- Houses the cable entry on the back of a welding robot's base.
- Datum: centre of four M5 threads in the base's upright wall, 184 mm apart across and 126 mm in height.
- The wall has a cable window 152 mm wide, from 55 below to 53 above the datum.
- Separate 3 mm plates close top and bottom; their outer faces lie 78 mm above and below the datum. An end stop sits 79 mm above it.
- On the left side it carries two round sockets, put in from inside: shells 36 and 30 mm, square flanges 46 and 40 mm, M3 screws. Between them goes an M16 gas fitting.
- An earth screw 62 mm below the datum and a grease plug 8 mm below it must stay reachable from behind. A lid with four M4 screws at ±66 across and ±56 in height covers that access.
- Spatter and dust; 400 a year.

The box is one strip of 3 mm steel DC01, laser cut and bent four times: a rear panel, two sides and two outward feet for the M5 screws. It stays open at top and bottom for the separate plates, which are welded on.

The larger socket flange sets the depth. At 66 mm deep, each side keeps 54 mm of flat sheet between its bends, so the 46 mm flange has 4 mm to spare at either edge. The sockets sit 38 mm above and below the middle, with the gas fitting between them.

A hatch of 116 × 140 mm in the rear panel gives a hand and a key access to the earth screw, the grease plug and the backs of the sockets. The lid's M4 threads are tapped in the panel beside it. The feet bring the width to 206 mm.

CAD program (build123d, mm):

```python
"""Connector box. The origin lies on the rear panel's outer face, 66 mm straight behind the datum: z points to the base's wall, y up, and x to the left as seen from behind."""

import math
from collections import namedtuple
from build123d import *

J1_CARRIER_HIGH = 100
STOCK = 3  # on the machined faces of castings
FLIP = Rot(180, 0, 0)
AHEAD = Location(Plane.YZ)
J1_UNIT = Pos(0, 0, J1_CARRIER_HIGH)  # a reducer stands on its output face
PITCH = {3: 0.5, 4: 0.7, 5: 0.8, 6: 1, 8: 1.25, 10: 1.5, 12: 1.75, 16: 2}
CLEAR = {3: 3.4, 4: 4.5, 5: 5.5, 6: 6.6, 8: 9, 10: 11, 12: 13.5, 16: 18}
Holes = namedtuple("Holes", "kind d depth places blind sink pitch", defaults=(False, None, None))


def polar(radius, angle):
    return radius * math.cos(math.radians(angle)), radius * math.sin(math.radians(angle))


def ring(pitch_circle, count, start=0):
    return [polar(pitch_circle / 2, start + k * 360 / count) for k in range(count)]


def corners(x, y):
    return [(x, y), (-x, y), (-x, -y), (x, -y)]


def spots(frame, points, z=0, flip=False):
    return [frame * Pos(x, y, z) * (FLIP if flip else Pos()) for x, y in points]


def tapped(d, depth, places, blind=True, pitch=None):
    return Holes("tap", d, depth, places, blind, None, pitch or PITCH[d])


def passing(d, depth, places, sink=None):
    return Holes("drill", CLEAR[d], depth, places, False, sink)


def reamed(d, depth, places, blind=True):
    return Holes("ream", d, depth, places, blind)


def core_hole(holes):
    """Diameter and depth of the drill that goes before a tap."""
    return round((holes.d - holes.pitch) * 10 + 0.1) / 10, holes.depth + 2 * holes.pitch


def outline(points):
    """A polygon; a third number rounds that corner or, if negative, chamfers it."""
    with BuildSketch() as sketch:
        Polygon(*[p[:2] for p in points], align=None)
        for x, y, size in [p for p in points if len(p) > 2 and p[2]]:
            corner = sketch.vertices().sort_by_distance((x, y, 0))[0]
            fillet(corner, size) if size > 0 else chamfer(corner, -size)
    return sketch.sketch


def oblong(x0, x1, y0, y1, radius=0):
    return outline([(x0, y0, radius), (x1, y0, radius), (x1, y1, radius), (x0, y1, radius)])


def revolved(profile, place=Pos()):
    """A profile of (radius, height), turned about the z of place."""
    with BuildPart() as body:
        revolve(Plane.XZ * outline(profile), Axis.Z)
    return place * body.part


def hole_shape(holes):
    r, depth = holes.d / 2, holes.depth
    over = holes.sink[1] if holes.sink else 0.5
    mouth = [(0, over), (holes.sink[0] / 2, over), (holes.sink[0] / 2, 0), (r, 0)] if holes.sink else [(0, over), (r, over)]
    if not holes.blind:
        return revolved([*mouth, (r, -depth - 0.5), (0, -depth - 0.5)])
    d, deep = core_hole(holes) if holes.kind == "tap" else (holes.d - 0.08, depth + 1)
    return revolved([*mouth, (r, -depth), (d / 2, -depth), (d / 2, -deep), (0, -deep - d / 2 * math.tan(math.radians(20)))])


def drill(*table):
    add([place * shape for holes in table for shape in [hole_shape(holes)] for place in holes.places], mode=Mode.SUBTRACT)


def bend(flat, a, b, angle, thickness, radius):
    """Bends the edge from a to b of a flat whose metal lies on its left. Gives the next flat: x along the edge, y away from it."""
    along = (Vector(*b) - Vector(*a))
    edge = flat * Pos((Vector(*a) + Vector(*b)) / 2) * Rot(0, 0, math.degrees(math.atan2(along.Y, along.X)) + 180)
    centre = thickness + radius if angle > 0 else -radius
    with BuildPart() as corner:
        revolve(Plane.XZ * oblong(-along.length / 2, along.length / 2, 0, thickness), Axis((0, 0, centre), (math.copysign(1, angle), 0, 0)), abs(angle))
    add(edge * corner.part)
    return edge * Pos(0, 0, centre) * Rot(angle, 0, 0) * Pos(0, 0, -centre)


DOWEL_D, DOWEL_LONG = 10, 20  # of the reducers' outputs; half of it is pressed in
STOP_DOWEL_IN = 20
PLUG_D, PLUG_PITCH, PLUG_LENGTH = 10, 1, 8  # grease plugs, DIN 906 M10 x 1
FITTING_D = 16
SOCKET_PLAY = 0.5


def socket_holes(flange):
    return corners(flange / 2 - 3.5, flange / 2 - 3.5)


Cycloidal = namedtuple("Cycloidal", "name carrier pilot flange flange_from flange_to length pitch_circle bolts bolt motor seal grams dowel")
CLUSTER = [(62, -25.5), (62, -8.5), (62, 8.5), (62, 25.5), (44, 12), (44, -12)]
CLUSTER_ANGLES = (60, 180, 300)
SIZE_80 = Cycloidal("cycloidal reducer, two-stage, size 80, 121 to 1, 784 N m", 160, 190, 222, 30, 54, 84, 204,
                    [polar(r, a + turn) for turn in CLUSTER_ANGLES for r, a in CLUSTER], 10, 110, (40, 62, 7), 13100, [(62, 0)])


def dowel_holes(places):
    return reamed(DOWEL_D, DOWEL_LONG / 2, places)


def stop_dowel_holes(places, d=DOWEL_D):
    return reamed(d, STOP_DOWEL_IN, places)


FOOT_LOW = 6
FOOT_TOP = 24
ANCHORS = corners(150, 150)  # four M16 on a 300 square
DRUM_TOP = 202
DRUM_FLOOR = 26
PEDESTAL_R = 92
PEDESTAL_PLATE = 22
NECK_X, NECK_HALF, NECK_TOP = -187, 103, 175
REAR = Pos(NECK_X, 0, 0) * Rot(0, 0, 180) * AHEAD  # the neck's face: x across, y up
BOX_HOLES = [(x, z) for x in (-92, 92) for z in (34, 160)]
EARTH = REAR * Pos(-10, 35, 0)  # on the bare face, inside the box and in line with its hatch
RIM_LUGS, LUG_THICK = ring(332, 4, 18), 8  # over the weep holes; the casting is screwed down by them
STOP_HIGH = 189
STOP_HOLES_HALF = 34
STOP_DOWELS_HALF = 17
J1_MARK = Rot(0, 0, -50) * Pos(172, 0, 0)
J1_PIN = 5
INSIDE_SCREWS_R, JAW_SCREWS_HALF = 160, 26  # the outermost threads in the drum leave room for a tap's holder beside its wall
SHELF_LOW, SHELF_RIBS = 145, [polar(INSIDE_SCREWS_R, a) for a in (82, 146)]  # ribs under the harness shelf
FLOOR_PAD = Rot(0, 0, 205) * Pos(INSIDE_SCREWS_R - JAW_SCREWS_HALF, 0, DRUM_FLOOR + 2)  # under the clamp at the fixed end of the harness's loop
J1_CARRIER = J1_UNIT * Rot(0, 0, 60)  # the drain passes between two groups of its screws
SUMP_D, SUMP_FLOOR = 24, 84
DRAIN = Rot(0, 0, 180) * Pos(PEDESTAL_R + 0.6, 0, SUMP_FLOOR + 5) * AHEAD
BASE_HOLES = {
    "anchors": passing(16, FOOT_TOP - 2, spots(Pos(), ANCHORS, FOOT_TOP - 2), sink=(36, 4)),
    "pins": Holes("ream", 8, FOOT_TOP, spots(Pos(), [(170, 110), (-110, -170)], 0, True)),  # they locate the robot on its plinth
    "lugs": passing(5, LUG_THICK + STOCK, spots(Pos(), RIM_LUGS, DRUM_TOP + STOCK)),
    "weep": passing(5, DRUM_FLOOR - FOOT_LOW + 4, spots(Pos(), RIM_LUGS, FOOT_LOW, True)),
    "carrier": passing(SIZE_80.bolt, PEDESTAL_PLATE, spots(J1_CARRIER, SIZE_80.bolts)),
    "grease way": Holes("drill", PLUG_D - PLUG_PITCH, PEDESTAL_R - SUMP_D / 4, [DRAIN]),
    "drain": tapped(PLUG_D, PLUG_LENGTH + 3, [DRAIN], pitch=PLUG_PITCH),
    "earth": tapped(6, 11, [EARTH]),
    "box": tapped(5, 10, spots(REAR, BOX_HOLES)),
    "stop": tapped(12, 20, spots(REAR, [(-STOP_HOLES_HALF, STOP_HIGH), (STOP_HOLES_HALF, STOP_HIGH)])),
    "stop dowels": stop_dowel_holes(spots(REAR, [(-STOP_DOWELS_HALF, STOP_HIGH), (STOP_DOWELS_HALF, STOP_HIGH)])),
    "dowel": dowel_holes(spots(J1_CARRIER, SIZE_80.dowel)),
    "mark": reamed(J1_PIN, 8, [J1_MARK * Pos(0, 0, DRUM_TOP)]),
    "shelf": tapped(5, 11, spots(Pos(), SHELF_RIBS, SHELF_LOW)),
    "clamp": tapped(5, 13, spots(FLOOR_PAD, [(-JAW_SCREWS_HALF, 0), (JAW_SCREWS_HALF, 0)])),
}
BOX_T, BOX_HALF, BOX_LOW, BOX_DEEP = 3, 81, 19, 66
BOX_TALL = NECK_TOP - BOX_LOW
BOX = Pos(NECK_X - BOX_DEEP, 0, BOX_LOW + BOX_TALL / 2) * AHEAD
HATCH_HALF = (58, 70)
BOX_LID_HOLES = corners(66, 56)
MAIN_SOCKET = (36, 46, 18)
SIGNAL_SOCKET = (30, 40, 18)
BOX_SIDE = Pos(BOX_HALF, 0, BOX_DEEP / 2) * Rot(0, 90, 0)
BOX_SOCKETS, BOX_GAS = spots(BOX_SIDE, [(0, -38), (0, 38)]), BOX_SIDE * Rot(0, 0, -90)
BOX_TABLE = {
    "sockets": passing(3, BOX_T, [p for place, size in zip(BOX_SOCKETS, (MAIN_SOCKET, SIGNAL_SOCKET)) for p in spots(place, socket_holes(size[1]))]),
    "lid": tapped(4, BOX_T, spots(Pos(), BOX_LID_HOLES, 0, True), False),
}

t, x, y = BOX_T, BOX_HALF - 2 * BOX_T, BOX_TALL / 2 - BOX_T
with BuildPart() as box:
    with BuildSketch():
        Rectangle(2 * x, 2 * y)
        RectangleRounded(2 * HATCH_HALF[0], 2 * HATCH_HALF[1], 8, mode=Mode.SUBTRACT)
    extrude(amount=t)
    for turn in (Pos(), Rot(0, 0, 180)):
        side = bend(turn, (x, -y), (x, y), 90, t, t)
        extrude(side * oblong(-y, y, 0, BOX_DEEP - 4 * t), t)
        foot = bend(side, (y, BOX_DEEP - 4 * t), (-y, BOX_DEEP - 4 * t), -90, t, t)
        extrude(foot * outline([(-y, 0), (y, 0), (y, NECK_HALF - BOX_HALF - t, 4), (-y, NECK_HALF - BOX_HALF - t, 4)]), t)
    drill(passing(5, t, [BOX.inverse() * p * Pos(0, 0, t) for p in BASE_HOLES["box"].places]), Holes("drill", FITTING_D + 0.3, t, [BOX_GAS]),
          *[Holes("drill", size[0] + SOCKET_PLAY, t, [place]) for place, size in zip(BOX_SOCKETS, (MAIN_SOCKET, SIGNAL_SOCKET))], *BOX_TABLE.values())

result = box.part
```
